A drone's wet-running motor needs a shaft for its clockwise rotors (seen from above). It joins bearings, bell and propeller. Heights are from the underside of the lower bearing.
- Bearings with 6 mm bores at 0 to 5 and 21.5 to 26.5. The shaft must slide in by hand and come out for service.
- A 6 x 0.7 mm DIN 471 clip holds it under the lower bearing; the motor's underside is at -3.
- A wave washer, 6.2 x 8.2 mm, lies on the upper bearing and must be held at 0.5 mm high.
- The bell has an 11 mm bore from 30 to 40.5 and must not slip.
- The propeller's cap enters from the top face at 40.5: a 6.48 mm pilot 2 mm deep, then an M6 left-hand stud down to 9.5 mm.
- 26 N upward, 0.55 N m from bell to cap, salt water, 6,000 a year.

Salt water and a bare running surface point to stainless 316, turned and tapped. The journal is 5.99 mm, so it slides through both bearings by hand. A groove 5.7 mm in diameter takes the clip; 26 N there is only about 1 MPa.

An 8 mm collar starts at height 27.0, to hold the wave washer at 0.5 mm. Above it a 13 mm flange stops the bell at height 30. The head is knurled and 11.03 mm across, for a press in the bell's bore. At that radius 0.55 N m is a grip of 100 N.

The washer lifts the shaft until the 0.7 mm clip, which lies against the lower bearing, meets the lower wall of its groove. So that wall is at -0.7, and the 0.8 mm groove runs up to 0.1, just inside the bearing. A groove that ended level with the bearing's underside would have its lower wall at -0.8, and the washer would be held at 0.6 mm and not at 0.5 mm.

The top has a 6.5 mm counterbore, 2.3 mm deep, so the cap is centred by a plain fit and not by its thread. Below it the M6 left-hand thread runs to 11 mm, and the stud never bottoms. The 11 mm head leaves about 2.3 mm of steel round the counterbore.

The part in FreeCAD (millimetres):

```python
"""Left-hand shaft. Right-handed and left-handed shafts differ only in their tapped thread. The head is knurled for the bell. z = 0 is the motor's underside, 3 below the underside of the lower bearing."""

import math
import FreeCAD as App
import Part
from FreeCAD import Vector

MOTOR_HIGH = 42
BELL_BOSS = 1.5
EDGE = 0.4
STEM_TOP = 29.5
CLIP_ROOM = (14, 3)
BEARING = (6, 13, 5)
JOURNAL = 5.99
WAVE_FITTED = 0.5
BELL_FROM = 33
BELL_FIT = 0.03
SHAFT_HEAD_D, SHAFT_FLANGE_D, SHAFT_COLLAR_D, SHAFT_FROM, CIRCLIP, CIRCLIP_GROOVE = 11, 13, 8, 0.8, (5.7, 8.4, 0.7), 0.8
STUD_D, STUD_CORE, STUD_TAPPED, STUD_DRILLED = 6, 5, 11, 12.5  # M6
STUD_PILOT = 6.5
STUD_PILOT_DEEP = 2.3


def tan(a):
    return math.tan(math.radians(a))


def pin(at, d, z0, z1):
    return Part.makeCylinder(d / 2, abs(z1 - z0), Vector(at[0], at[1], min(z0, z1)))


def turned(profile):
    """A round piece from the corners (radius, height) of its section."""
    points = [Vector(r, 0, z) for r, z in profile]
    section = Part.Face(Part.makePolygon(points + points[:1]))
    return section.revolve(Vector(0, 0, 0), Vector(0, 0, 1), 360)


def ring(bore, outside, z0, z1):
    return turned([(bore / 2, z0), (outside / 2, z0), (outside / 2, z1), (bore / 2, z1)])


def tapped(d, core, tapped_deep, drilled_deep, point=118):
    """A blind tapped hole, down from z = 0."""
    return turned([(0, 0), (d / 2, 0), (d / 2, -tapped_deep), (core / 2, -tapped_deep), (core / 2, -drilled_deep), (0, -drilled_deep - core / 2 / tan(point / 2))])


SHAFT_COLLAR = STEM_TOP + WAVE_FITTED

r, head, top, clip = JOURNAL / 2, (SHAFT_HEAD_D + BELL_FIT) / 2, MOTOR_HIGH + BELL_BOSS, CLIP_ROOM[1]
shaft = turned([(0, SHAFT_FROM), (r - EDGE, SHAFT_FROM), (r, SHAFT_FROM + EDGE), (r, SHAFT_COLLAR), (SHAFT_COLLAR_D / 2, SHAFT_COLLAR),
                (SHAFT_COLLAR_D / 2, BELL_FROM - 1), (SHAFT_FLANGE_D / 2, BELL_FROM - 1), (SHAFT_FLANGE_D / 2, BELL_FROM), (head, BELL_FROM),
                (head, top - EDGE), (head - EDGE, top), (0, top)])
shaft = shaft.cut(ring(CIRCLIP[0], BEARING[0] + 1, clip - CIRCLIP[2], clip - CIRCLIP[2] + CIRCLIP_GROOVE))  # DIN 471; the lower wall bears on the clip
shaft = shaft.cut(tapped(STUD_D, STUD_CORE, STUD_TAPPED, STUD_DRILLED).translated(Vector(0, 0, top)))
shaft = shaft.cut(pin((0, 0), STUD_PILOT, top - STUD_PILOT_DEEP, top))

result = shaft
Part.show(result)
```
